- Holds the stop rod against which an armature's shaft end runs while it is measured.
- Datum: the rod's axis, level, and the end face of the bar that carries the post.
- Rod: 9.96 mm in diameter, 113 mm long. It slides along its axis, and the setter locks it by hand, without a tool, from the front.
- Carrying bar: 20 mm wide, 10 mm thick, its mid-thickness 19 mm below the rod's axis. Its end face has two M4 threads, 10 mm apart and 7.5 mm deep.
- That end face is 92 mm from the shaft support. The rod's tip must reach 11 mm inside the support's outer face without the rod's other end sinking into the post.
- Push along the rod: no more than the belt's 5 N of pressure can give by friction.
- Copper dust and light oil, 15 to 30 °C.
- 60 pieces a year.

Guiding and locking a rod on the end of a bar needs only a small block: 10 × 20 × 37 mm, milled from C45. Steel suits the M4 thread, which is tightened again for every armature type.

The 10 mm thickness comes from the rod: 113 - 92 - 11 = 10 mm. At its innermost setting the rod ends flush with the post. The bore is 10 H7. With 0.04 mm of play over 10 mm, the tip, 103 mm away, may move 0.4 mm sideways. That does no harm, as the rod only stops the shaft lengthwise.

An M4 thread enters from the front and meets the bore after 5 mm. A thumb screw there presses the rod against the far side, which locks it and takes up the play.

Two M4 screws fix the post to the bar. Their counterbores are 4.4 mm deep, so the 4 mm heads lie below the face.

The model, in OpenSCAD:

```openscad
// Stop post. Origin in the plane of the bar's end face, 215 mm below the rod's axis;
// x runs away from the shaft support, z up, and the front is at -y.

$fn = 96;

CLEARANCE = 4.5;    // M4
COUNTERBORE = 7.5;  // M4
HEAD_SINK = 4.4;    // counterbore of an M4 cap screw
WORK_H = 215;
STOP_W = 20;
STOP_BAR_T = 10;
STOP_BAR_BOTTOM = 191;
STOP_SCREW_Y = 5;
STOP_POST_L = 10;
STOP_POST_TOP = 228;
STOP_ROD_D = 10;

eps = 0.01;

// Flat-bottomed hole, down from the origin.
module bore(d, depth) {
    translate([0, 0, -depth])
        cylinder(d = d, h = depth + eps);
}

module counterbore(through, sink) {
    bore(CLEARANCE, through);
    bore(COUNTERBORE, sink);
}

difference() {
    translate([0, -STOP_W / 2, STOP_BAR_BOTTOM])
        cube([STOP_POST_L, STOP_W, STOP_POST_TOP - STOP_BAR_BOTTOM]);

    translate([STOP_POST_L, 0, WORK_H])
        rotate([0, 90, 0])
            bore(STOP_ROD_D, STOP_POST_L + eps);  // H7

    translate([STOP_POST_L / 2, -STOP_W / 2, WORK_H])
        rotate([90, 0, 0])
            bore(4, STOP_W / 2);

    for (s = [-1, 1])
        translate([STOP_POST_L, s * STOP_SCREW_Y, STOP_BAR_BOTTOM + STOP_BAR_T / 2])
            rotate([0, 90, 0])
                counterbore(STOP_POST_L + eps, HEAD_SINK);
}
```
